A crank at a robot's shoulder moves the upper arm by pushing and pulling this part. It links two parallel pins 945 mm apart, each in a fork 60 mm wide inside, with 62 mm free round the pin's axis. In the middle of each fork sits a 22208 spherical roller bearing, 80 mm outside and 23 mm wide, which the part must hold. Lip seals of 80 and 72 mm outside, 8 mm wide, flank the bearing. Plastic rings 92 mm across fill the gaps to the fork and sit 2 mm deep in the part. Fitters must be able to grease the bearings, through a groove in the middle of the outer ring, with everything in place. The force reaches 42 kN both ways, and the robot is hosed down. Yearly quantity is 1,000.

Pushing is the harder case for a long rod. A 40 x 32 mm section buckles at about 190 kN over 945 mm, against 42 kN, and sees 34 MPa. Ductile iron cast in sand gives this bar and both eyes in one piece, with 300 mm radii that lead the force into the eyes.

Each eye is 104 mm across and 50 mm wide, which leaves 5 mm to each side of the fork for the plastic rings. Beside the bearing 12 mm of iron remains, at about 38 MPa on average.

The bearing is pressed into a 79.96 mm bore against a shoulder, which the 72 mm seal bore behind it leaves standing. A circlip groove holds its other side. Both eyes open to the same side.

An M6 nipple thread at each end leads through a 3 mm hole to the bearing's groove. Four 6.6 mm holes near the eyes hold the casting while it is machined.

CAD program (CadQuery, mm):

```python
"""Rear rod."""

import math
import cadquery as cq


def polar(radius, angle, about=(0, 0)):
    return about[0] + radius * math.cos(math.radians(angle)), about[1] + radius * math.sin(math.radians(angle))


SIDES = 1, -1  # the +Z side, from which the bearings go in, and the -Z side
LOWER_ARM = 945
STOCK, DRAFT, LEAD_IN = 3, 1.5, 0.8
TIGHT = 0.04
PITCH = {6: 1}
ROD_BEARING, ROD_EYE, ROD_SECTION = (40, 80, 23), (52, 25), (40, 32)  # 22208; eye radius and half width
ROD_CLAMP_D, ROD_CLAMP_OFF, ROD_CLAMP_SIDE = 6.6, 72, 11
CIRCLIPS = {80: (2.5, 83.5, 2.65)}  # DIN 472: thickness, groove diameter and width
FAR_SEAL_D = 72
ROD_RECESS = (92, 2)
NIPPLE_THREAD, GREASE_WAY = (6, 7), 3  # at the end of each eye, over the bearing's grease groove


def belt(*circles):
    """The outline that runs anticlockwise round circles (x, y, r); a negative radius is a hollow curve."""
    normals = [math.degrees(math.atan2(b[1] - a[1], b[0] - a[0]) - math.acos((a[2] - b[2]) / math.dist(a[:2], b[:2])))
               for a, b in zip(circles, circles[1:] + circles[:1])]
    outline = cq.Workplane("XY").moveTo(*polar(circles[0][2], normals[-1], circles[0][:2]))
    for k, (*centre, r) in enumerate(circles):
        come, go, (*onward, next_r) = normals[k - 1], normals[k], circles[(k + 1) % len(circles)]
        turn = (go - come) % 360 if r > 0 else -((come - go) % 360)
        outline = (
            outline
            .threePointArc(polar(r, come + turn / 2, centre), polar(r, go, centre))
            .lineTo(*polar(next_r, go, onward))
        )
    return outline.close()


def pillow(outline, height, edge):
    """An outline drawn both ways from the parting, with draft and rounded far edges."""
    upper = outline.extrude(height, taper=DRAFT).faces(">Z").edges().fillet(edge)
    return upper.union(upper.mirror("XY"))


radius, half = ROD_EYE
depth, width = ROD_SECTION
ends = [(0, 0, 0), (LOWER_ARM, 0, 0)]

# Casting, with the eyes faced to width
blend = 300
web, off = radius - 3, depth / 2 + blend
neck = math.sqrt((web + blend) ** 2 - off ** 2) + 3
body = pillow(
    belt((0, 0, web), (neck, -off, -blend), (LOWER_ARM - neck, -off, -blend),
         (LOWER_ARM, 0, web), (LOWER_ARM - neck, off, -blend), (neck, off, -blend)),
    width / 2, 5,
)
eye = pillow(cq.Workplane("XY").circle(radius), half + STOCK, 2 * STOCK).intersect(
    cq.Workplane("XY").box(2 * radius + 4, 2 * radius + 4, 2 * half)
)
for end in ends:
    body = body.union(eye.translate(end))

# Clamp holes
clamps = [(x, side * ROD_CLAMP_SIDE) for x in (ROD_CLAMP_OFF, LOWER_ARM - ROD_CLAMP_OFF) for side in SIDES]
body = body.cut(
    cq.Workplane("XY", origin=(0, 0, -width / 2 - 1))
    .pushPoints(clamps)
    .circle(ROD_CLAMP_D / 2)
    .extrude(width + 2)
)

# Bearing seat with its shoulder, circlip groove, lead-ins and ring recesses
seat_r, seal_r, recess_r = (ROD_BEARING[1] - TIGHT) / 2, FAR_SEAL_D / 2, ROD_RECESS[0] / 2
shoulder = ROD_BEARING[2] / 2
_, groove_d, groove_width = CIRCLIPS[ROD_BEARING[1]]
floor = half - ROD_RECESS[1]
bore = (
    cq.Workplane("XZ")
    .polyline([
        (0, -half - 1),
        (recess_r, -half - 1),
        (recess_r, -floor),
        (seal_r + LEAD_IN, -floor),
        (seal_r, -floor + LEAD_IN),
        (seal_r, -shoulder),
        (seat_r, -shoulder),
        (seat_r, shoulder),
        (groove_d / 2, shoulder),
        (groove_d / 2, shoulder + groove_width),
        (seat_r, shoulder + groove_width),
        (seat_r, floor - LEAD_IN),
        (seat_r + LEAD_IN, floor),
        (recess_r, floor),
        (recess_r, half + 1),
        (0, half + 1),
    ])
    .close()
    .revolve(360, (0, 0), (0, 1))
)
for end in ends:
    body = body.cut(bore.translate(end))

# Nipple threads: each ends in its core hole and the drill's point, with the grease way beyond
thread_d, thread_depth = NIPPLE_THREAD
core = (thread_d - PITCH[thread_d]) / 2
core_depth = thread_depth + 2 * PITCH[thread_d]
way = GREASE_WAY / 2
way_depth = radius - ROD_BEARING[1] / 2 + 1
nipple = (
    cq.Workplane("XY")
    .polyline([
        (1, 0),
        (1, thread_d / 2),
        (-thread_depth, thread_d / 2),
        (-thread_depth, core),
        (-core_depth, core),
        (-core_depth - (core - way) / math.tan(math.radians(59)), way),
        (-way_depth, way),
        (-way_depth, 0),
    ])
    .close()
    .revolve(360, (0, 0), (1, 0))
)
body = body.cut(nipple.translate((LOWER_ARM + radius, 0, 0)))
body = body.cut(nipple.rotate((0, 0, 0), (0, 0, 1), 180).translate((-radius, 0, 0)))

result = body
```
